Between a lift motor and its propeller we need a hub that sets the propeller 70 mm above the motor's top face.

At the motor, that top face is 6 mm thick. A 41.96 mm centring spigot stands 6 mm above it, and a steel flange beneath, 8 mm thick, has six M6 threads right through it on a 60 mm circle, with 3 mm free below. The propeller has a 20 mm bore, a boss 30 mm thick and six holes for M8 bolts, also on a 60 mm circle. The two bolt patterns may be turned against each other.

The motor gives 75 N m at peak, and the propeller pulls 1,200 N away from the motor, at up to 3,900 rpm. Both joints must run true. Everything is in open air but dry. Make 24 a year.

Both circles measure 60 mm, so I turn the patterns 30 degrees apart and let all twelve holes share one wall. Each fastener carries little: 75 / (6 × 0.03) = 417 N from torque and 200 N from pull. Aluminium 6061-T6 is enough.

The M6 screws drop down 11 mm bores to a seat 15 mm above the base, so 30 mm screws do: 30 - 15 - 6 = 9 mm, which fills the 8 mm thread and stands 1 mm out below. The M8 threads are 18 mm deep from the top. An outside diameter of 74 mm leaves 1.5 mm outside the deep bores, and 0.5 mm at the chamfered top edge; these bores only pass the screw heads.

The 42 mm seat runs on as a hollow 60 mm deep, which saves mass and leaves a 10 mm top. Above it stands a spigot of 19.96 mm, 12 mm high, for the propeller. The body is turned in two chuckings, the second on a mandrel in the finished 42 mm seat so that both joints run true, then drilled, counterbored and tapped on the mill, and anodised.

The model, in build123d:

```python
"""Propeller hub."""

import math
from functools import cache
from build123d import *

Z = Vector(0, 0, 1)
CLEAR = {3: 3.4, 4: 4.5, 5: 5.5, 6: 6.6, 8: 9, 10: 11}  # ISO 273 clearance holes
PITCH = {3: 0.5, 4: 0.7, 5: 0.8, 6: 1, 8: 1.25, 10: 1.5, 12: 1.5, 16: 2}
LEAD_IN = 0.5


def sin(a):
    return math.sin(math.radians(a))


def cos(a):
    return math.cos(math.radians(a))


SHAFT_SPIGOT = (42, 12)
HUB_D, HUB_H, HUB_PCD, HUB_ROOM, HUB_BORE, HUB_SEAT, PROP_SPIGOT = 74, 70, 60, 60, 12, 15, (20, 12)  # six M8 on 60 round a 20 spigot
SLIP = 0.04  # play of the propeller's spigot in its bore


def drilled(holes):
    """Cuts holes (mouth, way, diameter, depth) in the part that is being built."""
    for at, along, d, depth in holes:
        add(Solid.make_cylinder(d / 2, depth, Plane(at, z_dir=along)), mode=Mode.SUBTRACT)


def bolt_circle(diameter, count, start=0):
    return [(diameter / 2 * cos(start + 360 * k / count), diameter / 2 * sin(start + 360 * k / count)) for k in range(count)]


def turned(*corners):
    """A piece turned about z from the (diameter, z) corners of its section."""
    with BuildPart() as piece:
        with BuildSketch(Plane.XZ):
            with BuildLine():
                Polyline(*((d / 2, z) for d, z in corners), close=True)
            make_face()
        revolve(axis=Axis.Z)
    return piece.part


PROP_SCREWS = bolt_circle(HUB_PCD, 6)
HUB_SCREWS = bolt_circle(HUB_PCD, 6, 30)
HUB_TAP = (18, 24)


def tapped(at, along, d, depths):
    return [(at, along, d, depths[0]), (at, along, d - PITCH[d], depths[1])]


HUB_INSIDE = [(SHAFT_SPIGOT[0] + 1, 0), (SHAFT_SPIGOT[0], LEAD_IN), (SHAFT_SPIGOT[0], HUB_ROOM), (HUB_BORE, HUB_ROOM)]
HUB_NOSE = [(PROP_SPIGOT[0] - SLIP - 2, HUB_H + PROP_SPIGOT[1]), (PROP_SPIGOT[0] - SLIP, HUB_H + PROP_SPIGOT[1] - 1), (PROP_SPIGOT[0] - SLIP, HUB_H), (HUB_D - 2, HUB_H), (HUB_D, HUB_H - 1)]


@cache
def make_hub():
    with BuildPart() as hub:
        add(turned(*HUB_INSIDE, (HUB_BORE, HUB_H + PROP_SPIGOT[1]), *HUB_NOSE, (HUB_D, 0)))
        with Locations(*((x, y, HUB_H) for x, y in HUB_SCREWS)):
            CounterBoreHole(CLEAR[6] / 2, CLEAR[10] / 2, HUB_H - HUB_SEAT)
        drilled([hole for x, y in PROP_SCREWS for hole in tapped((x, y, HUB_H), -Z, 8, HUB_TAP)])
    return hub.part


result = make_hub()
```
